A robot arm stands on a hollow steel pedestal, and two like pieces form the pedestal's wall between a 20 mm floor plate and a 25 mm top plate, both 1,030 × 900 mm and 520 mm apart. Measured from the plates' middle, the arm's feet bear on 25 mm pads, welded to the top plate at 340 mm to each side, and the floor's bolts, in rows at 426 mm, need the wall to stay within 405 mm; a cable loop hangs freely inside. The wall carries 16 kN of weight, up to 20 kN m of overturning and 7.8 kN m of twist, outdoors, and 80 pieces are needed a year.

Two like pieces should close a box with few seams. I laser-cut each from 10 mm S235 and bend it twice into a U, 910 mm wide and 400 mm deep. Two U's meet at the middle of the short sides, so the box has two upright welds, and none at its corners. Four flat plates would need four.

The long walls stand 390 to 400 mm from the middle. That keeps them close under the feet, so the top plate spans only 50 mm from the bolts' centres to the wall, and still clears the floor's bolts.

Strength doesn't set the thickness. The closed box has a section modulus of about 9 million mm³, so 20 kN m gives some 2 MPa. I keep 10 mm for a stiff, flat wall that takes welds to the thick plates well. The inner bend radius is 16 mm. Paint goes on after welding.

CAD program (CadQuery, mm):

```python
"""Riser shell."""

import cadquery as cq

FOOT_Z = 590  # the arm's foot above the floor
RISER_L = 910
RISER_W = 800
RISER_WALL = 10
RISER_BEND = 16
RISER_FLOOR_T, RISER_TOP_T, PAD_T = 20, 25, 25
RISER_WALL_H = FOOT_Z - RISER_FLOOR_T - RISER_TOP_T - PAD_T


def bent_block(length, width, radius):
    """A block behind the y = 0 plane, with its two far upright edges rounded."""
    return (
        cq.Workplane("XY", origin=(0, -width, 0))
        .box(length, width, RISER_WALL_H, centered=(True, False, False))
        .edges("|Z")
        .edges("<Y")
        .fillet(radius)
    )


# a folded piece, with true inner and outer bend radii
outer = bent_block(RISER_L, RISER_W / 2, RISER_BEND + RISER_WALL)
inner = bent_block(RISER_L - 2 * RISER_WALL, RISER_W / 2 - RISER_WALL, RISER_BEND)

result = outer.cut(inner)
```
